Four sprung 9 mm balls hold a toolholder by its pull stud in a magazine pot. Design the part that guides them. Measure from its front face and the stud's axis.

1. Stud: neck 10, knob 15, and a 45° shoulder whose outer edge lies 9.4 behind the face.
2. With no stud, the balls stop with their centres 9.8 from the axis; the knob pushes them out by 2.2.
3. Springs 8.7 across push on the balls, 90° apart. A ring round them has a 49 bore and is 12 high; it must not be clamped.
4. The front rests on six ribs 2.6 wide, from 12.7 to 26.6 off the axis: two on a line through the axis and four at 45° to it. Two 3.5 screws on that line, 20.5 from the axis, clamp a plug on the rear.
5. Four fixture fingers, 2.8 × 1.8, must pass along the axis outside the springs' ends.
6. The changer pulls with 400 N and pushes with 300 N, for 250,000 tool changes in grease and some coolant.
7. Make 30,000 a year.

The balls slide and press on this part at every change, so it is steel, hardened to 38 HRC. At this volume pressing and sintering gives the outline without milling. That asks for one thickness and a shape that is straight along the axis; only the ball holes are drilled across.

The outline is a 25 mm hub with six arms, one over each rib. Four are 13 wide, leaving 1.9 mm beside each 9.2 ball hole; two are 8 wide for the screws. The open spaces between let coolant through.

At 12.4 thick the part stands 0.4 higher than the ring, so the plug clamps the carrier and leaves the ring free. It also puts the ball centres at 6.2, from where a 9 mm ball meets the 45° shoulder close to its outer edge.

Each hole ends in a 60° cone that stops the ball at 9.8. The 15.5 bore clears the knob and has a lead-in at both ends. Slots 3 × 2 in the arm tips take the fixture's fingers.

CAD program (CadQuery, mm):

```python
"""Ball carrier. Z = 0 is halfway through its thickness, level with the ball centres; the front face is at Z = -6.2."""

from math import hypot, radians, sin, tan
import cadquery as cq

EDGE_R = 0.7
POCKET_R = 1.4
BARREL_R = 30
CARRIER_R, CARRIER_H, CARRIER_BORE, LEAD_IN, PUNCH_FLAT = 24.4, 12.4, 15.5, 0.8, 0.2
CARRIER_HUB_R, BALL_ARM_W, SCREW_ARM_W = 12.5, 13, 8
FINGER_W, FINGER_DEPTH = 3, 2  # slots for the fixture's fingers, which hold the springs in while the ring goes over them
BALLS, BALL_D, BALL_HOLE, BALL_X, SEAT_ANGLE = 4, 9, 9.2, 9.8, 60
CARRIER_TURN = 180 / BALLS
SEAT_APEX = BALL_X - BALL_D / 2 / sin(radians(SEAT_ANGLE / 2))
SEAT_RIM = SEAT_APEX + BALL_HOLE / 2 / tan(radians(SEAT_ANGLE / 2))
LOCK_R = 20.5
LOCK_HOLE = 4
LOCKS = [(0, side * LOCK_R) for side in (1, -1)]


def turned(*corners):
    """A solid of revolution about Z from (radius, height) corners."""
    return cq.Workplane("XZ").polyline(corners).close().revolve(360, (0, 0, 0), (0, 1, 0))


def at_balls(body):
    """A copy of a body on +X for each ball."""
    return [body.rotate((0, 0, 0), (0, 0, 1), CARRIER_TURN + i * 360 / BALLS) for i in range(BALLS)]


def carrier_outline():
    """A hub with an arm for each ball and each screw."""
    hub = cq.Workplane("XY").cylinder(CARRIER_H, CARRIER_HUB_R)
    outline = hub.rotate((0, 0, 0), (0, 0, 1), CARRIER_TURN)
    ball_arm = cq.Workplane("XY").box(BARREL_R, BALL_ARM_W, CARRIER_H, centered=(False, True, True))
    for arm in at_balls(ball_arm):
        outline = outline.union(arm)
    outline = outline.union(cq.Workplane("XY").box(SCREW_ARM_W, 2 * BARREL_R, CARRIER_H))
    outline = (
        outline.edges("|Z")
        .filter(lambda e: hypot(e.Center().x, e.Center().y) < CARRIER_R)
        .fillet(POCKET_R)
        .intersect(cq.Workplane("XY").cylinder(CARRIER_H, CARRIER_R))
    )
    finger = (
        cq.Workplane("XY")
        .box(2 * FINGER_DEPTH, FINGER_W, CARRIER_H)
        .edges("|Z")
        .fillet(EDGE_R)
        .translate((CARRIER_R, 0, 0))
    )
    for slot in at_balls(finger):
        outline = outline.cut(slot)
    return outline


def carrier_blank():
    """The ball carrier as sintered."""
    bore, face = CARRIER_BORE / 2, CARRIER_H / 2
    lead_in = turned((0, face), (bore + PUNCH_FLAT + LEAD_IN, face), (bore + PUNCH_FLAT, face - LEAD_IN), (0, face - LEAD_IN))
    return (
        carrier_outline()
        .faces(">Z")
        .workplane(origin=(0, 0, 0))
        .hole(CARRIER_BORE)
        .pushPoints(LOCKS)
        .hole(LOCK_HOLE)
        .cut(lead_in)
        .cut(lead_in.mirror("XY"))
    )


hole = turned((0, SEAT_APEX), (BALL_HOLE / 2, SEAT_RIM), (BALL_HOLE / 2, BARREL_R), (0, BARREL_R))
carrier = carrier_blank()
for ball_hole in at_balls(hole.rotate((0, 0, 0), (0, 1, 0), 90)):
    carrier = carrier.cut(ball_hole)

result = carrier
```
